The front half of a spin dryer's bowl rests on two rubber isolators, and this support joins them to it. Millimetres from the bowl's axis, in the plane of the support's front: x right, y up.

- Bowl wall: 316L, 2 thick, 314 outside. The finished bowl is electropolished.
- Drain channel under the bowl: 54 wide, down to y -195.5. It must carry no load.
- Isolators: 30 across, tops level at y -235, at x ±125, 26 behind the front. Each has an M8 stud pointing up.
- Load on each: 180 N. This is a quarter of the 55 kg module, 135 N, and 45 N allowed for the rotor's shaking.
- Earth strap: an M4 stud at x 125, y -175.
- Drips of deionized water.
- 120 a year.

Sheet with one fold gives both things asked for: an upright edge that fits the bowl, and a level foot for the isolators. It is laser-cut from 3 mm 316L, the bowl's own steel, so it can be welded to the bowl and electropolished with it.

The upright's top edge is cut to the bowl's 157 mm radius. It cradles the wall over 36° on each side of the drain channel. A notch clears the channel by 6 mm at its sides and 4 mm below, so the bowl's weight rests on its round wall alone.

The piece is 290 mm wide, which covers the isolators with 5 mm to spare at each end. The foot runs 45 mm to the rear, with 9 mm holes for the studs.

Each isolator pushes up 24.5 mm behind the upright's middle. If 45 mm of the foot's width shares the load, the stress is 180 x 24.5 / (45 x 3² / 6) = 65 MPa, well below yield.

The part in FreeCAD (millimetres):

```python
"""Saddle. Carries the front of the bowl on two isolators; the origin is on the bowl's axis."""

import math

import FreeCAD as App
import Part
from FreeCAD import Vector

PY = Vector(0, 1, 0)
PZ = Vector(0, 0, 1)
NZ = Vector(0, 0, -1)
SIDES = (-1, 1)

CLEAR = {3: 3.4, 4: 4.5, 5: 5.5, 6: 6.6, 8: 9}
TRACK_V = -258
BOWL_R = 155
STUB_D = 32
DRAIN_V = -179
TRAY_T = 3
TRAY_V = TRACK_V + TRAY_T
ISOLATOR = (30, 20)
ISOLATOR_U = 125
SADDLE_W, SADDLE_B, SADDLE_T, SADDLE_TOP, SADDLE_FOOT, CHANNEL_GAP = -90, 290, 3, -105, 45, (6, 4)
CRADLE_V = TRAY_V + ISOLATOR[1]
SHELL_T = 2
SHELL_R = BOWL_R + SHELL_T
STUB_WALL = 1.5
CHANNEL_B, CHANNEL_V = 54, (DRAIN_V - STUB_D / 2 + STUB_WALL - SHELL_T, -153)  # its floor is level with the stub's bore, so that the bowl runs dry
ISOLATOR_W = SADDLE_W - 26
BOWL_EARTH = Vector(125, -175, SADDLE_W - SADDLE_T)


def drill(point, way, d, depth):
    """A hole that goes in from the point, against the way."""
    return Part.makeCylinder(d / 2, depth, point, way * -1)


def folded(top, back, foot, t, length):
    """Angled sheet with its outer faces at y = back and z = 0, bent at an inner radius of t, half its length to each side of the YZ plane."""
    x = -length / 2
    inner, outer = t, 2 * t
    cy, cz = back + outer, -outer  # centre of the bend
    k = math.sqrt(0.5)

    def at(y, z):
        return Vector(x, y, z)

    section = Part.Wire([
        Part.LineSegment(at(top, 0), at(cy, 0)).toShape(),
        Part.Arc(at(cy, 0), at(cy - k * outer, cz + k * outer), at(back, cz)).toShape(),
        Part.LineSegment(at(back, cz), at(back, -foot)).toShape(),
        Part.LineSegment(at(back, -foot), at(back + t, -foot)).toShape(),
        Part.LineSegment(at(back + t, -foot), at(back + t, cz)).toShape(),
        Part.Arc(at(back + t, cz), at(cy - k * inner, cz + k * inner), at(cy, -t)).toShape(),
        Part.LineSegment(at(cy, -t), at(top, -t)).toShape(),
        Part.LineSegment(at(top, -t), at(top, 0)).toShape(),
    ])
    return Part.Face(section).extrude(Vector(length, 0, 0))


t, half = SADDLE_T, CHANNEL_B / 2 + CHANNEL_GAP[0]
channel_end = CHANNEL_V[0] - CHANNEL_GAP[1]

part = folded(SADDLE_TOP, CRADLE_V, SADDLE_FOOT, t, SADDLE_B)
part = part.cut(drill(Vector(0, 0, 0), PZ, 2 * SHELL_R, t))
part = part.cut(Part.makeBox(2 * half, -channel_end, t, Vector(-half, channel_end, -t)))
for s in SIDES:
    part = part.cut(drill(Vector(s * ISOLATOR_U, CRADLE_V + t, ISOLATOR_W - SADDLE_W), PY, CLEAR[8], t))
part = part.cut(drill(BOWL_EARTH - Vector(0, 0, SADDLE_W), NZ, 4, t))

result = part.removeSplitter()
Part.show(result)
```
